Each pole of an outdoor circuit breaker is lowered through an opening in the 4 mm top of a folded beam and bolted down from above; a pair of these parts, front and rear, gives its four M16 bolts their hold under that top. From the pole's axis, the bolts stand at ±165 mm along and across the beam, the walls' inner faces are 196 mm away with a 5 mm inside bend at the top, and there is room inward to 124 mm and along to ±220 mm. At the front, 104 mm along from the axis, a shaft end of 34.2 mm diameter reaches out to 149.5 mm and has to pass on its way down. The line's pull of 1250 N, 2.955 m above the beam, tips the pole with 3.7 kN·m toward front or rear. We build 300 breakers of three poles, so 1800 parts a year.

The beam's top is only two M16 threads thick, and loose nuts would have to be held inside the beam. A tapped bar, 400 × 50 × 12 mm, gives six threads. The tipping moment pulls one pair of bolts with 3.7/0.33 = 11.2 kN, so 5.6 kN each, and shears the thread with 5600/(π × 14 × 12) = 11 MPa.

The bar is laser-cut from S355 plate, bevelled, tapped and welded into the beam's upper corner, where it leads the load straight to the wall. The bevel takes off the edge that would otherwise ride on the bend. It is 6 mm, because its own two edges have to lie beyond the 5 mm bend: at 3.5 mm they would run 0.2 mm into it, and a bar laid flat under the top would stand 1.5 mm off the wall. The other 6 mm of the bar's thickness lies flat on the wall.

A notch 44 mm wide and 11 mm deep in the inner edge lets the shaft end down, with 5 mm to spare at each side and 7.5 mm at its tip. The rear needs no notch, but the same bar turned round fits there, so one piece serves both sides. The threads are masked when the beam is galvanised.

The part in OpenSCAD (millimetres):

```openscad
// Seat bar. Welded into the beam's upper corner, with its bevel toward the bend; a pole is bolted to two, and they lead its load into the walls.

$fn = 96;

BEAM_DEPTH = 400;
BEAM_T = 4;
BEAM_W = BEAM_DEPTH / 2;
// two under each pole
SEAT_BAR_LENGTH = 400;
SEAT_BAR_WIDTH = 50;
SEAT_BAR_T = 12;
// more than the beam's inside bend of 5
SEAT_BAR_BEVEL = 6;
// the gap through which a pole's shaft drops into the beam
SHAFT_WAY = 44;
SHAFT_WAY_W = 157;
SHAFT_WAY_CORNER = 4;
BOX_BOLTS = [[-165, -165], [165, -165]];
BOLT_HOLE = 16;
SWING = 60;
INNER_CRANK = 120;
SHAFT_X = INNER_CRANK * cos(SWING / 2);

back = BEAM_T - BEAM_W;
edge = back + SEAT_BAR_WIDTH;
eps = 0.01;

module pane(width, height, corner) {
    offset(r = corner)
        square([width - 2 * corner, height - 2 * corner], center = true);
}

module bar() {
    rotate([90, 0, 90])
        linear_extrude(SEAT_BAR_LENGTH, center = true)
            polygon([
                [back, 0],
                [edge, 0],
                [edge, SEAT_BAR_T],
                [back + SEAT_BAR_BEVEL, SEAT_BAR_T],
                [back, SEAT_BAR_T - SEAT_BAR_BEVEL]
            ]);
}

difference() {
    bar();

    translate([SHAFT_X, edge, -eps])
        linear_extrude(SEAT_BAR_T + 2 * eps)
            pane(SHAFT_WAY, 2 * (SHAFT_WAY_W + edge), SHAFT_WAY_CORNER);

    for (at = BOX_BOLTS)
        translate([at[0], at[1], -eps])
            cylinder(d = BOLT_HOLE, h = SEAT_BAR_T + 2 * eps);
}
```
